Anyone must be able to stop a robotic mower by hitting one large red button on top. Heights are from the tray plate beneath it, and x from the button's middle.

1. The panel's oval opening is 90.6 × 42.6 mm. The panel's underside is at 13.4 mm and its top at 15.9 mm.
2. Two switches stand at x = ±33. Their plungers rest at 8.9 mm, open the circuit after 0.8 mm and bottom after 2 mm.
3. Two springs, 5 mm inside, stand on the plate at x = ±26. Each pushes 2.6 N at a length of 20.2 mm. The 2.4 mm plate has a 3.3 mm hole under each.
4. Fixed ribs with tops at 8.4 mm lie under both ends, from x = ±39 outward, within 6 mm of the centreline.
5. A press at either end must open a switch. A 200 N blow must not harm the switches.
6. Rain, sun, gloves. 4,000 a year.

The button has to guide itself, return, work two switches and take a blow, and one ASA moulding can do all of it. ASA also keeps its red in the sun.

The cap is an oval of 90 by 42 mm that stands about 6.5 mm over the panel. A flange 2 mm wider all round holds it captive under the panel. It sits 3 mm above the fixed ribs, and that is the travel.

Two pegs run down through the springs. Their thin ends, 2.7 mm, slide in the plate's holes and keep the cap in place. Two cross-shaped pushers end 1.4 mm above the plungers. The circuit therefore opens after 2.2 mm, and at the full 3 mm the plungers have moved 1.6 of their 2 mm. The ribs meet the blow before the switches bottom, but the cap then bends. With 200 N on its middle, the cap (about 1,600 mm⁴ in section, 2,200 MPa, 84 mm between the ribs) sags about 0.22 mm at the pushers, and the give of the ribs and the moulding tolerances come on top. Pushers 0.2 mm longer would leave the plungers only 0.2 mm at full travel, so they could bottom and take load. These leave 0.4 mm. The sag takes 0.22 mm of that; whether the other 0.18 mm covers the give of the ribs and the tolerances must be tried on the first mouldings, with 200 N on the middle. A press at one end, which tips the cap about the other, still moves the nearer pusher about 2.5 mm and opens its switch.

Two long ribs inside the cap, 7 mm each side of the middle, carry a central blow to the ends. A third runs across.

The model, in CadQuery:

```python
"""Stop button, placed as in the mower: the top of the tray plate lies at z = 258.6, and the button's middle at x = 0, y = 57."""

import math
import cadquery as cq

SIDES = (1, -1)  # left and right
PANEL_Z = 272
STOP_Y, STOP, STOP_TOP, STOP_TRAVEL, STOP_PEG = 57, (45, 21), 281, 3, 26
STOP_SWITCH, STOP_SWITCH_X, PLUNGER, PLUNGER_TRAVEL = (5.3, 13.3, 6.5), 33, (2.2, 2.4), 2  # each opens 0.8 into its plunger's travel
CAP_RIB = 7  # two ribs inside the cap lie so far off its middle, and carry a blow to its ends
TRAY_WALL = 2.4
TRAY_Z = 258.6


def tan(degrees):
    return math.tan(math.radians(degrees))


def post(x, y, z0, z1, d, draft=0.6):
    """A round post that is d across at z0 and widens toward z1."""
    high = z1 - z0
    return cq.Workplane(obj=cq.Solid.makeCone(d / 2, d / 2 + high * tan(draft), high, cq.Vector(x, y, z0)))


def rib(x, y, length, width, z0, z1, draft=0.6):
    """A rib, length along x and width along y, that is rooted at z0 and narrows toward z1."""
    narrowing = 2 * abs(z1 - z0) * tan(draft)
    return (
        cq.Workplane("XY", origin=(x, y, z0))
        .rect(length, width)
        .workplane(offset=z1 - z0)
        .rect(length - narrowing, width - narrowing)
        .loft(ruled=True)
    )


def oval(z0, z1, grow0, grow1):
    """The stop cap's oval between two heights."""
    return (
        cq.Workplane("XY", origin=(0, STOP_Y, z0))
        .ellipse(STOP[0] + grow0, STOP[1] + grow0)
        .workplane(offset=z1 - z0)
        .ellipse(STOP[0] + grow1, STOP[1] + grow1)
        .loft(ruled=True)
    )


STOP_ROOF, PLUNGER_Z = STOP_TOP - 2.2, TRAY_Z + STOP_SWITCH[2] + PLUNGER[1]

ribs = rib(0, STOP_Y, 1.4, 2 * STOP[1], STOP_ROOF + 1, PANEL_Z - 1)
for y in (CAP_RIB, -CAP_RIB):
    ribs = ribs.union(rib(0, STOP_Y + y, 2 * STOP[0], 1.4, STOP_ROOF + 1, PANEL_Z - 1))

cap = (
    oval(PANEL_Z - 2, PANEL_Z, 2, 2)
    .union(oval(PANEL_Z, STOP_TOP - 3, 0, -0.1))
    .union(oval(STOP_TOP - 3, STOP_TOP, -0.1, -4.5))
)
for hollow in (oval(PANEL_Z - 3, STOP_TOP - 4, -2, -2.3), oval(STOP_TOP - 4, STOP_ROOF, -2.3, -5)):
    cap = cap.cut(hollow.cut(ribs))

# At full travel the plungers have 0.4 left, as a blow on the middle bends the cap toward them
pusher = PLUNGER_Z + STOP_TRAVEL - PLUNGER_TRAVEL + 0.4
for side in SIDES:
    peg, x = (side * STOP_PEG, STOP_Y), side * STOP_SWITCH_X
    cap = (
        cap.union(post(*peg, TRAY_Z + STOP_TRAVEL + 1, STOP_ROOF + 1, 4))
        .union(post(*peg, TRAY_Z - TRAY_WALL - 2, TRAY_Z + STOP_TRAVEL + 2, 2.7, 0.5))
        .union(rib(x, STOP_Y, 4.4, 1.5, STOP_ROOF + 1, pusher))
        .union(rib(x, STOP_Y, 1.5, 6, STOP_ROOF + 1, pusher))
    )

result = cap
```
